This is the control flap at the rear of a drone's right wing. Datum: the hinge line, at the control horn. The hinge sweeps back 15.5° toward the tip.

1. Moves 30° up and down.
2. Wing bay: chordwise ends 94 mm inboard and 404 mm outboard, measured along the span; front face 0.8 mm ahead of the hinge.
3. Continues the wing's section: 13 to 15 mm thick at the hinge, whose line lies about 2 mm under the upper skin; 3 mm thick at the trailing edge, 52 to 57 mm behind.
4. Hinge pins at −22, 22, 145, 265 and 385 mm along the hinge, with 3.4 mm knuckles and 3 x 19 mm legs that slope 16° down into the flap.
5. Horn and backplate, each 18 x 14 mm, centred 20 mm behind the hinge, clamp it between 2.5 and 8.5 mm below the hinge; two 4.6 mm bosses, 11 mm apart, join them. Torque: 0.68 N m in neutral, up to 0.90 N m at full travel.
6. A carbon strip 380 x 3 x 1 mm stiffens it.
7. Outdoors; 1,000 right-hand flaps a year, and as many left-hand.

A flap this far aft has to be light, so it is solid bead foam, steam-moulded: roughly 0.2 litres, or 6 g at 30 kg/m³.

The front face starts 0.8 mm behind the hinge line, which leaves a 1.6 mm gap to the wing. From 1 mm below the hinge it slopes back at 32°, so the flap can turn 30° down before the faces meet. Each end stands 4 mm clear of its bay.

Five 3.1 mm holes take the hinge legs. They end 19.5 mm from the hinge line, measured along the leg, which is 16 mm deep from the notch where the drill enters. They are drilled after moulding, because they lie across the mould's pull; small notches clear the knuckles. The horn and its backplate sit in recesses with 6 mm of foam between them, and two holes let the bosses through. The carbon strip stands on edge in a 1.1 mm slit, 25 mm behind the hinge, open from below so that it can be pushed in and glued.

The part in build123d (millimetres):

```python
"""Right elevon, in the aircraft's axes: x toward the left wing tip, y aft from the nose, z up from the wing's chord plane.
The brief's datum, on the hinge line at the horn, lies at (-600, 733, 7.7). The left elevon is built first, and mirrored."""

import math
from functools import cache
from build123d import *

WING_ROWS = [  # x, leading edge, trailing edge, crown, belly
    (200, 269, 727, 34, 20), (300, 323, 731, 31, 18), (400, 378, 744, 28, 16), (510, 437, 765, 25, 14), (1016, 712, 900, 14, 8)]
TIP_ROWS = [  # the same, along the upturned tip and the winglet
    (0, 712, 900, 14, 8), (18, 725, 905, 13, 8), (35, 747, 913, 10, 8), (57, 769, 925, 8, 7), (140, 824, 961, 6, 6), (226, 880, 998, 4, 4)]
BEND_X = WING_ROWS[-1][0]
BEND_R = 36
WINGLET_ANGLE = 92
WASHOUT, EDGE = 2, 1.5  # degrees at the tip; half of the trailing edge
WING_TOP, WING_BOTTOM = (2.2, 2.95, 2.95, 0.95), (3.3, 2.1, 2.1, 3.1)  # reflexed section
POD_TOP, POD_BOTTOM = (2.4, 2.7, 2.6, 2.7), (3.0, 2.4, 2.5, 2.5)
DRAFT, GLUE = 2, 0.1
ELEVON_X0 = 510
ELEVON_X1 = 1000
HORN_AT, HINGE_SWEEP = (600, 733, 7.7), 15.5
HINGE_GAP = 1.6
BEVEL = 32
LAND = 1
HINGE_POINTS = (-22, 22, 145, 265, 385)
LEG_D = 3
LEG_L = 19
KNUCKLE_NOTCH = (4.4, 7)
ELEVON_DIP = 16
LEG_HOLE = (LEG_D + GLUE, LEG_L + 0.5)
HORN_Y = 20
HORN_BASE = (18, 14)
HORN_SCREW_X = 5.5
HORN_SEAT = -8.5
BACKPLATE_SEAT = -2.5
BOSS_D = 4.6
STIFFENER, STIFFENER_AT = (380, 1, 3), (205, 25, -6.8)


def between(rows, x):
    """The row at x, on smooth curves through the rows that never overshoot them."""
    rates = [[(v - u) / (b[0] - a[0]) for u, v in zip(a, b)] for a, b in zip(rows, rows[1:])]
    slopes = [rates[0], *([2 * p * q / (p + q) if p * q > 0 else 0 for p, q in zip(a, b)] for a, b in zip(rates, rates[1:])), rates[-1]]
    k = max(0, min(sum(r[0] <= x for r in rows) - 1, len(rows) - 2))
    h = rows[k + 1][0] - rows[k][0]
    t = (x - rows[k][0]) / h
    return [(1 + 2 * t) * (1 - t) ** 2 * a + t * (1 - t) ** 2 * h * p + t * t * (3 - 2 * t) * b + t * t * (t - 1) * h * q
            for a, b, p, q in zip(rows[k], rows[k + 1], slopes[k], slopes[k + 1])]


def ordinate(u, shape):
    """Height of a section at the fraction u of its chord; 1 at the crest."""
    a, b, c, d = shape
    return math.sqrt(u) * (1 - u) * (a * (1 - u) ** 3 + 3 * b * u * (1 - u) ** 2 + 3 * c * u * u * (1 - u) + d * u ** 3)


def profile(lead, trail, crown, belly, edge=EDGE, pod=0.0, twist=0.0):
    """Points of an aerofoil: from the trailing edge along the belly, round the nose and back over the crown."""
    points = []
    for k in range(-12, 13):
        u = 1 - math.cos(k * math.pi / 24)
        side, high, wing, full = (1, crown, WING_TOP, POD_TOP) if k > 0 else (-1, belly, WING_BOTTOM, POD_BOTTOM)
        z = side * ((high - 0.4 * edge) * ((1 - pod) * ordinate(u, wing) + pod * ordinate(u, full)) + edge * u)
        points.append((lead + u * (trail - lead), z + (u - 0.4) * (trail - lead) * math.tan(math.radians(twist))))
    return points


def lofted(sections):
    """A smooth solid through (plane, profile) sections; the trailing edge is slightly crowned, for draft."""
    wires = []
    for plane, flat in sections:
        points = [plane.from_local_coords(p) for p in flat]
        heel = (points[0] + points[-1]) / 2 + plane.x_dir * (0.1 + (points[0] - points[-1]).length / 24)
        wires.append(Wire([Edge.make_spline(points, parameters=list(range(len(points)))),
                           Edge.make_spline([points[-1], heel, points[0]], parameters=[0, 1, 2])]))
    return Solid.make_loft(wires)


def station(x, z=0, lean=0):
    a = math.radians(lean)
    return Plane((x, 0, z), (0, 1, 0), (math.cos(a), 0, math.sin(a)))


def wing_section(x):
    return station(x), profile(*between(WING_ROWS, x)[1:], twist=WASHOUT * (x - WING_ROWS[0][0]) / (BEND_X - WING_ROWS[0][0]))


def tip_section(s):
    angle = min(math.degrees(s / BEND_R), WINGLET_ANGLE)
    a, straight = math.radians(angle), s - BEND_R * math.radians(angle)
    plane = station(BEND_X + BEND_R * math.sin(a) + straight * math.cos(a), BEND_R * (1 - math.cos(a)) + straight * math.sin(a), angle)
    return plane, profile(*between(TIP_ROWS, s)[1:], twist=WASHOUT * (1 - angle / WINGLET_ANGLE))


WING_SECTIONS = [wing_section(x) for x in (200, 250, 300, 355, 415, 480, 550, 625, 700, 775, 845, 900, 942, 973, 994, 1008)] + [tip_section(s) for s in (2, 10, 17, 24, 30, 36)]
HINGE = Pos(HORN_AT) * Rot(0, 0, HINGE_SWEEP)  # x along the hinge, outward; y aft


@cache
def wing_skin():
    return lofted(WING_SECTIONS)


def oblong(x, y, w, length):
    return [(x - w / 2, y - length / 2), (x + w / 2, y - length / 2), (x + w / 2, y + length / 2), (x - w / 2, y + length / 2)]


def pocket(points, r, z0, z1, lean=DRAFT):
    """A drafted prism with round corners, of the given outline at z0; it narrows toward z1, or widens if lean is negative."""
    way = Vector(0, 0, z1 - z0).normalized()
    with BuildPart() as p:
        with BuildSketch(Plane.XY.offset(z0)) as s:
            Polygon(*points, align=None)
            if r:
                fillet(s.vertices(), r)
        extrude(amount=abs(z1 - z0), dir=way)
        draft(p.faces().sort_by(Axis.Z)[1:-1], Plane((0, 0, z0), z_dir=way), lean)
    return p.part


def peg(x, y, d, z0, z1, lean=DRAFT):
    """A drafted round pin, d across at z0."""
    h = abs(z1 - z0)
    return Solid.make_cone(d / 2, d / 2 - h * math.tan(math.radians(lean)), h, Plane((x, y, z0), (0, 1, 0), (0, 0, z1 - z0)))


def block(x0, x1, y0, y1, z0, z1):
    return Solid.make_box(abs(x1 - x0), y1 - y0, z1 - z0, Plane((min(x0, x1), y0, z0)))


def hinge_cut(points, x0, x1):
    """A prism along the hinge, of an outline given across it, between two chordwise planes."""
    with BuildPart() as p:
        with BuildSketch(Plane(HINGE * Plane.YZ.offset(-160).location)):
            Polygon(*points, align=None)
        extrude(amount=640, dir=Plane(HINGE).x_dir)
        add(block(x0, x1, 600, 1100, -60, 60), mode=Mode.INTERSECT)
    return p.part


def leg(x, dip, turn=0):
    """On the hinge's own axes: y runs along a hinge point's leg, aft into the elevon or, turned round, forward into the panel."""
    return Pos(x, 0, 0) * Rot(0, 0, turn) * Rot(-dip, 0, 0)


ELEVON_LEGS = [HINGE * leg(x, ELEVON_DIP) for x in HINGE_POINTS]


def knuckle_notches():
    w, length = (v / 2 for v in KNUCKLE_NOTCH)
    return [HINGE * block(x - w, x + w, -length, length, -20, 10) for x in HINGE_POINTS]


def with_leg_holes(moulding, legs):
    with BuildPart() as p:
        add(moulding)
        add([place * Rot(-90, 0, 0) * drilled(*LEG_HOLE) for place in legs], mode=Mode.SUBTRACT)
    return p.part


def elevon_rooms():
    """Seats in the underside: the horn's, and the stiffener's slit."""
    x, y, z = STIFFENER_AT
    return [HINGE * pocket(oblong(0, HORN_Y, HORN_BASE[0] + 0.6, HORN_BASE[1] + 0.6), 0, HORN_SEAT, -20, -DRAFT),
            HINGE * pocket(oblong(x, y, STIFFENER[0] + 2, STIFFENER[1] + GLUE), 0, z + STIFFENER[2] / 2, -20, -1),
            *(HINGE * peg(s * HORN_SCREW_X, HORN_Y, BOSS_D + 0.2, BACKPLATE_SEAT + 0.5, HORN_SEAT - 1, -1) for s in (1, -1))]


@cache
def elevon_moulding():
    nose = HINGE_GAP / 2
    with BuildPart() as p:
        add(wing_skin())
        add(hinge_cut([(nose + 0.3, 8), (nose, -LAND), (nose + 20 * math.tan(math.radians(BEVEL)), -LAND - 20), (90, -LAND - 20), (90, 8)], ELEVON_X0, ELEVON_X1), mode=Mode.INTERSECT)
        add(knuckle_notches(), mode=Mode.SUBTRACT)
        add(HINGE * pocket(oblong(0, HORN_Y, HORN_BASE[0] + 0.6, HORN_BASE[1] + 0.6), 0, BACKPLATE_SEAT, 6, -DRAFT), mode=Mode.SUBTRACT)
        add(elevon_rooms(), mode=Mode.SUBTRACT)
    return p.part


@cache
def make_left_elevon():
    return with_leg_holes(elevon_moulding(), ELEVON_LEGS)


def drilled(d, depth, mouth=0):
    """A drilled hole with its point and its lead-in, along z from 0."""
    lead_in = [(d / 2 + mouth + 1, -1), (d / 2, mouth)] if mouth else [(d / 2, -1)]
    with BuildPart() as p:
        with BuildSketch(Plane.XZ):
            Polygon((0, -1), *lead_in, (d / 2, depth), (0, depth + d / 2 * math.tan(math.radians(31))), align=None)
        revolve(axis=Axis.Z)
    return p.part


def other_hand(left):
    with BuildPart() as p:
        add(left)
        mirror(about=Plane.YZ, mode=Mode.REPLACE)
    return p.part


@cache
def make_right_elevon():
    return other_hand(make_left_elevon())


result = make_right_elevon()
```
